- Seals the screwed outlet under a sprayer's tank.
- Above it: the flat end of a threaded neck, 34 mm over its thread of 3 mm pitch and 22 mm in bore.
- Below it: the flat floor of a cap that screws onto the neck, 34 mm inside at the roots of its thread, which runs down to the floor. A 14 mm strainer tube opens in the middle of this floor.
- Pressure: 0.05 bar, plus about 0.15 m of liquid.
- Liquid: fertiliser and crop chemicals, with rinsing water daily.
- The cap is tightened by hand and seldom taken off.
- 200 a year.

At such a low pressure, the seal depends on even contact under hand force. A flat ring does that, and both neighbours offer flat faces.

The bore is 22 mm, flush with the neck's, so no lip hangs into the flow and the 14 mm strainer stays uncovered. The outside is 30.5 mm. A ring of 33.5 mm would clear the roots of the cap's thread, but with a pitch of 3 mm the crests stand in to about 31 mm, so it would catch on them by some 1.25 mm all round and couldn't lie flat. At 30.5 mm the ring passes the crests with about 0.25 mm to spare all round. That gives a sealing band of about 4.2 mm, wide enough to bridge a scratch on the neck's face.

I choose a thickness of 2 mm. Tightened until 1.6 mm remain, the rubber is squeezed by a fifth, within reach of a hand on a 34 mm thread.

EPDM stands up to fertiliser solutions and water. Oily crop chemicals can swell it, so it must be tried with them. With 200 a year, the rings are cut by laser from sheet, and no die or mould has to be paid for.

The part in build123d (millimetres):

```python
"""Outlet gasket."""

from build123d import *

RISING = (Align.CENTER, Align.CENTER, Align.MIN)
LEAD_IN = 0.5
OUTLET_D = 34
OUTLET_PITCH = 3
OUTLET_HOLE = 22
GASKET_T = 2


def drill(holes):
    for h in holes:
        with Locations(Plane(h.at, z_dir=h.along).offset(-LEAD_IN)):
            Cylinder((h.ream or h.d) / 2, h.depth + LEAD_IN, align=RISING, mode=Mode.SUBTRACT)
            if h.tap:
                Cylinder(h.tap / 2, h.tap_depth + LEAD_IN, align=RISING, mode=Mode.SUBTRACT)
        if h.sink:
            with Locations(Plane(h.at, z_dir=h.along)):
                Cone(h.sink / 2, h.d / 2 - LEAD_IN, (h.sink - h.d) / 2 + LEAD_IN, align=RISING, mode=Mode.SUBTRACT)


d = OUTLET_D - OUTLET_PITCH - 0.5  # clears the crests of the cap's thread
bore = OUTLET_HOLE
length = GASKET_T
holes = ()

with BuildPart() as p:
    Cylinder(d / 2, length, align=RISING)
    Cylinder(bore / 2, length, align=RISING, mode=Mode.SUBTRACT)
    drill(holes)

result = p.part
```
